The turret of a 20 kg robot arm turns on the base and carries the shoulder. Origin: base axis at the floor; x forward, y left, z up.

Below: a reducer with a 199 pilot, its 250 flange seating at z = 328, nine M10 on 233. A gear, 176 across, turns at z 349 to 363; its bearing (78 outside) lies at 367 to 377. A 48 pipe with a 62 × 8 seal passes upward. A 130-frame motor (pilot 110, four M8 on 145) stands shaft down at z = 398, 110 from the axis, 120° round to the left. Its pinion, 52 across, reaches with its screw down to z = 339. A stop finger hangs at (-138, 0, 322) on two M10, 52 apart, and takes 23 kN.

Shoulder axis: x = 210, z = 545, along y. Reducer: pilot 204, flange 256, seat at y = -70, sixteen M10 on 234. Motor, 130 frame, at y = 105. The arm's stop finger strikes at radius 137, y -100 to -84, with 33 kN, 1° after the arm has passed 150° forward or 85° back of upright. Tilting moment: 3,340 N·m. 300 a year.

The turret also carries two saddles (two M4 each, 45 apart) and two clips (one M4 each) for the leads, an M5 earth screw, three M12 × 1.5 plugs, the user's cable bracket (four M6, 85 × 30 apart) and a 4 mm gauge hole for each of the two axes.

Two drives, a gear room and a shoulder in one piece at 300 a year mean a sand casting. Ductile iron takes the blows of the stops.

The deck is a 266 mm disc, hollow for the gear, with a squared rear corner and a raised pad for the motor. The reducer's flange is sunk 4 mm into its underside.

A 30 mm wall on the arm's side carries the shoulder, helped by a 16 mm rib and a 16 mm web. Between its feet on the deck the wall is about 156 long: 3,340,000 / (30 × 156² / 6) = 27 MPa. A blow on the arm's stop, 33,000 × 137 = 4,520,000 N·mm, makes that 37 MPa, so stiffness rules.

The shoulder is a 286 mm drum, cored to walls of about 12 mm, with a square tower out to the motor.

Two cast lugs, 40 × 13 and 23 high, meet the arm's finger. The blow acts 16.6 mm off the wall: 33,000 × 16.6 / (13 × 40² / 6) = 158 MPa, which ductile iron bears.

The part in FreeCAD (millimetres):

```python
"""Turret."""

import math
import FreeCAD as App
import Part
from FreeCAD import Vector

SHOULDER_X, SHOULDER_Z = 210, 545  # J2 ahead of J1 and above the floor
SHOULDER = Vector(SHOULDER_X, 0, SHOULDER_Z)
PITCH = {4: 0.7, 5: 0.8, 6: 1.0, 8: 1.25, 10: 1.5}
BOND = 0.03    # play of a bearing's ring that finds its own place along the axis
LEAD_IN = 0.5  # chamfer on bores, spigots and shaft ends
SEAL_ANGLE = 20  # of the lead-ins by which O-rings and shaft seals go on
SEAL_SLOPE = math.tan(math.radians(SEAL_ANGLE))
RING_CONE, SEAL_CONE = 3, 1.5  # their length in the seat of an O-ring and of a shaft seal
DRAFT = 1.2    # of the castings
PX, PY, PZ = Vector(1, 0, 0), Vector(0, 1, 0), Vector(0, 0, 1)
FLOOR = App.Placement()


def plane(origin, x_dir, z_dir):
    return App.Placement(Vector(*origin), App.Rotation(x_dir, z_dir.cross(x_dir), z_dir, "ZXY"))


def facing(origin, normal):
    """The plane through origin that looks along normal, with its x along the piece's x."""
    return plane(origin, PX, normal)


def move(x, y, z=0.0):
    return App.Placement(Vector(x, y, z), App.Rotation())


def turn(angle):
    return App.Placement(Vector(), App.Rotation(PZ, angle))


def polar(r, angle):
    return r * math.cos(math.radians(angle)), r * math.sin(math.radians(angle))


def circle_of(d, count, first=0.0):
    return [polar(d / 2, first + 360 * k / count) for k in range(count)]


def corners_of(w, h, x=0.0, y=0.0):
    return [(x + i * w / 2, y + j * h / 2) for i, j in ((1, 1), (-1, 1), (-1, -1), (1, -1))]


def on_rim(on, r, angle, z=0.0):
    """The plane that looks outward from a round about that plane's normal; its x runs along the axis."""
    return on * turn(angle) * plane((r, 0, z), PZ, PX)


def disc(d, z0, z1, on=FLOOR, at=(0, 0), taper=0.0):
    r, height = d / 2, abs(z1 - z0)
    base, way = Vector(at[0], at[1], z0), PZ if z1 > z0 else -PZ
    if taper:
        solid = Part.makeCone(r, r - height * math.tan(math.radians(taper)), height, base, way)
    else:
        solid = Part.makeCylinder(r, height, base, way)
    return solid.transformed(on.toMatrix())


def rounded_rectangle(w, h, r, at, z):
    arcs = [Part.makeCircle(r, Vector(x, y, z), PZ, 90 * k, 90 * k + 90)
            for k, (x, y) in enumerate(corners_of(w - 2 * r, h - 2 * r, *at))]
    edges = []
    for arc, following in zip(arcs, arcs[1:] + arcs[:1]):
        edges += [arc, Part.makeLine(arc.Vertexes[-1].Point, following.Vertexes[0].Point)]
    return Part.Wire(edges)


def block(w, h, z0, z1, r, on=FLOOR, at=(0, 0), taper=0.0):
    outline = rounded_rectangle(w, h, r, at, z0)
    if taper:
        inset = abs(z1 - z0) * math.tan(math.radians(taper))
        end = rounded_rectangle(w - 2 * inset, h - 2 * inset, r - inset, at, z1)
        solid = Part.makeLoft([outline, end], True, True)
    else:
        solid = Part.Face(outline).extrude(Vector(0, 0, z1 - z0))
    return solid.transformed(on.toMatrix())


def polygon(points):
    """The face within these corners."""
    return Part.Face(Part.makePolygon([*points, points[0]]))


def prism(points, z0, z1, on=FLOOR):
    face = polygon([Vector(x, y, z0) for x, y in points])
    return face.extrude(Vector(0, 0, z1 - z0)).transformed(on.toMatrix())


def turned(profile, on=FLOOR):
    """Revolves a closed list of (radius, z) about the plane's normal."""
    section = polygon([Vector(r, 0, z) for r, z in profile])
    return section.revolve(Vector(), PZ, 360).transformed(on.toMatrix())


def tapped(on, at, size, depth, through=False):
    """Like holes that start on a plane and run against its normal. Size and depth are their thread's."""
    if through:
        end = -depth - 0.5
        profile = [(0, 1), (size / 2, 1), (size / 2, end), (0, end)]
    else:
        pitch = PITCH[size]
        r = math.floor((size - pitch) * 10 + 0.6) / 20
        end = -depth - 2 * pitch
        profile = [(0, 0.2), (size / 2, 0.2), (size / 2, -depth), (r, -depth), (r, end),
                   (0, end - r / math.tan(math.radians(70)))]
    return [turned(profile, on * move(x, y)) for x, y in at]


def zero_hole(on, d=4):
    """One of the two H7 holes across a joint that take the pins of the mastering gauge when the joint stands at 0"""
    return disc(d, 0.2, -5, on)


def bore(on, steps, cone=0.0):
    """A stepped bore, (diameter, depth below the plane) for each step, with a lead-in at the mouth of each step."""
    side, top = [], 0
    for d, depth in steps:
        wide, long = (cone * SEAL_SLOPE, cone) if cone and not top else (LEAD_IN, LEAD_IN)
        side += [(d / 2 + wide, -top), (d / 2, -top - long), (d / 2, -depth)]
        top = depth
    return turned([(0, 0.3), (side[0][0], 0.3), *side, (0, -top)], on)


MOTOR_PILOT, MOTOR_BOLTS = 110, circle_of(145, 4, 45)
REDUCER = {
    1: {"case": (199, 38, 87), "flange": (250, 62, 74)},
    2: {"case": (204, 5, 78), "flange": (256, 5, 20)},
}
CASE_BOLTS = {1: circle_of(233, 9, 20), 2: circle_of(234, 16)}
NECK_TOP = 258
J1_FACE = NECK_TOP - 4
ZERO_ANGLE = {1: 55, 2: -50}
SADDLE_BOLTS = [(-22.5, 0), (22.5, 0)]
P_CLIP_SCREW = 14


class DECK:
    r, low, skirt, top = 133, 322, 324, 383
    corner_x, edge = -116, 5
    room_r, room_low, room_top = 121, 352, 371
    pad = 398


class J1_GEARS:
    module, pinion, wheel, angle = 2, 24, 86, 120


J1_MOTOR_AT = polar(J1_GEARS.module * (J1_GEARS.pinion + J1_GEARS.wheel) / 2, J1_GEARS.angle)
MOTOR_PAD, PIPE_BOSS = 134, 88
GEAR_HUB = 377
BEARING_6812 = (60, 78, 10)
PIPE_SEAL = (48, 62, 8)
WALL_Y, WALL_THICK = -74, 30
WALL_FEET = [(-26, DECK.top - 4), (120, DECK.low + 3)]  # where its rear and front edges leave the deck


class DRUM:
    r, back, wall, ring, motor = 143, 30, 11, -42, 105
    tower_bore, tower_room, lip = 104, 116, 8
    room_r, boss = 129, 24  # the tower is cored square, up to the bosses of the motor's screws


class WEB:  # the far rib and the web under the drum
    thick, far_x = 16, 52


class WALL_POCKET:
    at, d, depth = (63, 430), 56, 23


J2_FACE = -90
J2_LUGS = [(-79, 130, 143, 40, 23, 1.5), (186, 130, 143, 40, 23, 1.5), (-27, 131, 142, 20, 8, 1.5)]  # two stops and a boss


class DOG:
    r, foot, bolts = 138, (72, 24, 20), [(-26, 0), (26, 0)]


class DOG_BOSS:
    x, size, height = 5 - DOG.r, (DOG.foot[1] + 14, DOG.foot[0] + 8), 26


UPRIGHT = facing((0, 0, 0), -PY)
WALL_FACE = facing(SHOULDER + PY * WALL_Y, -PY)
J2_SEAT_DEPTH = J2_FACE + REDUCER[2]["flange"][2] - WALL_Y
J2_SEAT_FACE = WALL_FACE * move(0, 0, -J2_SEAT_DEPTH)
J2_SEAT = bore(J2_SEAT_FACE, [(REDUCER[2]["case"][0], DRUM.ring - WALL_Y - J2_SEAT_DEPTH + 2)], RING_CONE)
SPOT_FACE = {n: REDUCER[n]["flange"][0] + 2 for n in (1, 2)}
J2_CASE_TAPS = tapped(J2_SEAT_FACE, CASE_BOLTS[2], 10, 17.5)
J2_MOTOR_FACE = facing(SHOULDER + PY * DRUM.motor, PY)
J2_MOTOR_SEAT = bore(J2_MOTOR_FACE, [(MOTOR_PILOT, DRUM.lip + 4)])
J2_MOTOR_TAPS = tapped(J2_MOTOR_FACE, MOTOR_BOLTS, 8, 15)
J1_MOTOR_FACE = facing((*J1_MOTOR_AT, DECK.pad), PZ)
J1_MOTOR_SEAT = bore(J1_MOTOR_FACE, [(MOTOR_PILOT, 7)])
J1_MOTOR_TAPS = tapped(J1_MOTOR_FACE, MOTOR_BOLTS, 8, 14)
DECK_UNDERSIDE = facing((0, 0, DECK.low), -PZ)
J1_SEAT_Z = J1_FACE + REDUCER[1]["flange"][2]
J1_SEAT_FACE = facing((0, 0, J1_SEAT_Z), -PZ)
J1_SEAT = bore(J1_SEAT_FACE, [(REDUCER[1]["case"][0], DECK.room_low - J1_SEAT_Z + 2)], RING_CONE)
J1_CASE_TAPS = tapped(J1_SEAT_FACE, CASE_BOLTS[1], 10, 15.5)
GEAR_BEARING_Z = GEAR_HUB - BEARING_6812[2]
GEAR_BEARING_SEAT = bore(facing((0, 0, GEAR_BEARING_Z), -PZ), [(BEARING_6812[1] + BOND, BEARING_6812[2] + 1), (72, 13)])
PIPE_SEAL_SEAT = bore(facing((0, 0, DECK.pad), PZ), [(PIPE_SEAL[1], 10)], SEAL_CONE)
DECK_SIDE_TAPS = tapped(facing((0, -DECK.r, 0), -PY), corners_of(85, 30, -58, 349), 6, 8)  # for the user's cable bracket
DECK_PLUG = tapped(facing((0, 0, DECK.top), PZ), [(-103, -5)], 12, DECK.top - DECK.room_top, through=True)
DOG_TAPS = tapped(DECK_UNDERSIDE, [(-DOG.r, y) for y, _ in DOG.bolts], 10, 17.5)
DRUM_BACK = facing(SHOULDER + PY * DRUM.back, PY)
DRUM_SADDLES = [DRUM_BACK * turn(-angle) * move(105, 0) for angle in (180, 162)]  # for the leads, for the conduit
DRUM_SADDLE_TAPS = [hole for on in DRUM_SADDLES for hole in tapped(on, SADDLE_BOLTS, 4, 7)]
DRUM_PLUGS = tapped(DRUM_BACK, [(0, -105), (0, 105)], 12, DRUM.wall, through=True)
RIB_Y = DRUM.back - 2
TURRET_CLIPS = [facing((48, 92, DECK.top), PZ), plane((95, RIB_Y, 438), -PZ, PY)]  # hold the leads of J1 and of J2
TURRET_CLIP_TAPS = [hole for on in TURRET_CLIPS for hole in tapped(on, [(P_CLIP_SCREW, 0)], 4, 8)]
TURRET_EARTH = tapped(facing((80, RIB_Y, 408), PY), [(0, 0)], 5, 10)
WALL_TAPS = [*tapped(WALL_FACE, [polar(135.5, -14)], 4, 7),
             *tapped(facing((52, WALL_Y + WALL_POCKET.depth, 413), -PY), [(0, 0)], 8, WALL_THICK - WALL_POCKET.depth, through=True)]
TURRET_ZEROS = [zero_hole(on_rim(FLOOR, DECK.r, ZERO_ANGLE[1], 334)), zero_hole(on_rim(WALL_FACE, DRUM.r, ZERO_ANGLE[2], -8))]


def touching(point, centre, r, side):
    """Where the tangent from a point touches a circle."""
    way = math.degrees(math.atan2(point[1] - centre[1], point[0] - centre[0]) + side * math.acos(r / math.dist(point, centre)))
    return centre[0] + polar(r, way)[0], centre[1] + polar(r, way)[1]


def lugs(on, rows):
    """Drafted lugs round an axis, on a wall."""
    return [block(r1 - r0, length, -1, height, corner, on * turn(angle), ((r0 + r1) / 2, 0), DRAFT)
            for angle, r0, r1, length, height, corner in rows]


def upright_outline(rear_foot):
    """The side of the upright: from the deck along two tangents to the shoulder drum."""
    centre, front = (SHOULDER_X, SHOULDER_Z), WALL_FEET[1]
    r = DRUM.r - 2.4
    return [rear_foot, (rear_foot[0], DECK.top - 8), (front[0] - 25, DECK.top - 8), (front[0] - 25, front[1]), front,
            touching(front, centre, r, 1), centre, touching(rear_foot, centre, r, -1)]


def deck():
    r, x, z = DECK.r, DECK.corner_x, DECK.skirt
    start, corner, end = Vector(0, -r, z), Vector(x, -r, z), Vector(x, -math.sqrt(r ** 2 - x ** 2), z)
    outline = Part.Wire([Part.Arc(start, Vector(0, r, z), end).toShape(), Part.makeLine(end, corner), Part.makeLine(corner, start)])
    solid = Part.Face(outline).extrude(Vector(0, 0, DECK.top - DECK.skirt))
    return solid.makeFillet(DECK.edge, [e for e in solid.Edges if e.BoundBox.ZMin > DECK.top - 1])


def turret_skin():
    foot, top = Vector(*WALL_FEET[1]), Vector(*touching(WALL_FEET[1], (SHOULDER_X, SHOULDER_Z), DRUM.r - 2.4, 1))
    inward = PZ.cross((top - foot).normalize()) * WEB.thick
    web = [(p.x, p.y) for p in (foot, top, top + inward, foot + inward)]
    # the seam of the drum lies under the web
    drum = disc(2 * DRUM.r, 0, WALL_Y - DRUM.back, WALL_FACE * turn(-78), taper=DRAFT)
    drum = drum.makeFillet(6, [e for e in drum.Edges if e.BoundBox.YMin > DRUM.back - 1])
    blend_x, edge = WALL_FEET[0][0] + 6, DECK.edge  # from the deck into the wall
    blend = Part.makeBox(WALL_FEET[1][0], edge, edge, Vector(blend_x, WALL_Y + 1 - edge, DECK.top - 1))
    blend = blend.cut(Part.makeCylinder(edge, WALL_FEET[1][0], Vector(blend_x, WALL_Y + 0.3 - edge, DECK.top + edge - 0.3), PX))

    skin = deck()
    for piece in [
        block(MOTOR_PAD, MOTOR_PAD, DECK.skirt, DECK.pad, 6, at=J1_MOTOR_AT),
        disc(PIPE_BOSS, DECK.top - 1, DECK.pad),
        prism(upright_outline(WALL_FEET[0]), -WALL_Y - WALL_THICK, -WALL_Y, UPRIGHT),
        prism(upright_outline((WEB.far_x, WALL_FEET[0][1])), 2 - DRUM.back, 2 - DRUM.back + WEB.thick, UPRIGHT),
        prism(web, 3 - DRUM.back, -WALL_Y - 1, UPRIGHT),
        drum,
        block(MOTOR_PAD + 3, MOTOR_PAD + 3, DRUM.back - DRUM.motor - 1, 0, 11, J2_MOTOR_FACE, taper=DRAFT),
        *lugs(WALL_FACE, J2_LUGS),
        block(*DOG_BOSS.size, DECK.low, DECK.low + DOG_BOSS.height, 4, at=(DOG_BOSS.x, 0)),
        blend,
    ]:
        skin = skin.fuse(piece)
    skin = skin.removeSplitter()
    return skin.cut(disc(WALL_POCKET.d, -WALL_Y, -WALL_Y - WALL_POCKET.depth, UPRIGHT, WALL_POCKET.at, 2))


def gear_room():
    """The hollow of the deck, where the J1 gears run."""
    r, mouth, boss = DECK.room_r, REDUCER[1]["case"][0] / 2 - 3, GEAR_BEARING_Z
    return [
        turned([(0, DECK.low - 1), (mouth, DECK.low - 1), (mouth, DECK.room_low), (r - 4, DECK.room_low), (r, DECK.room_low + 4), (r, DECK.room_top - 4),
                (r - 4, DECK.room_top), (52, DECK.room_top), (48, boss), (27, boss), (27, DECK.pad + 1), (0, DECK.pad + 1)], turn(J1_GEARS.angle)),
        disc(58, J1_SEAT_Z + 8, DECK.room_top - 2, at=J1_MOTOR_AT),
        disc(DRUM.tower_bore, DECK.room_low + 1, DECK.pad + 1, at=J1_MOTOR_AT),
    ]


def drum_room():
    r, back, tower, mouth, lip = DRUM.room_r, DRUM.back - DRUM.wall, DRUM.tower_room / 2, DRUM.tower_bore / 2, DRUM.motor - DRUM.lip
    on = facing(SHOULDER, PY)
    return [
        turned([(0, WALL_Y - 1), (99, WALL_Y - 1), (99, DRUM.ring), (r - 5, DRUM.ring), (r, DRUM.ring + 5), (r, back - 3), (r - 3, back),
                (tower + 4, back), (tower, back + 4), (tower, lip + mouth - tower), (mouth, lip), (mouth, DRUM.motor + 1), (0, DRUM.motor + 1)], on * turn(45)),
        block(DRUM.tower_room - 1, DRUM.tower_room - 1, back - 1, DRUM.motor - DRUM.boss, 6, on),
    ]


TURRET_HOLES = [*J1_CASE_TAPS, *J1_MOTOR_TAPS, *J2_CASE_TAPS, *J2_MOTOR_TAPS, *DECK_SIDE_TAPS, *DECK_PLUG, *DRUM_PLUGS, *DOG_TAPS, *TURRET_EARTH,
                *DRUM_SADDLE_TAPS, *TURRET_CLIP_TAPS, *WALL_TAPS, *TURRET_ZEROS]

part = turret_skin()
for room in gear_room() + drum_room():
    part = part.cut(room)
part = part.cut(disc(SPOT_FACE[1], DECK.low - 1, J1_SEAT_Z))
part = part.cut(disc(SPOT_FACE[2], 0, J2_SEAT_DEPTH + 1, J2_SEAT_FACE))
for seat in (J1_SEAT, GEAR_BEARING_SEAT, PIPE_SEAL_SEAT, J1_MOTOR_SEAT, J2_SEAT, J2_MOTOR_SEAT):
    part = part.cut(seat)
part = part.cut(TURRET_HOLES)

result = part.removeSplitter()
Part.show(result)
```
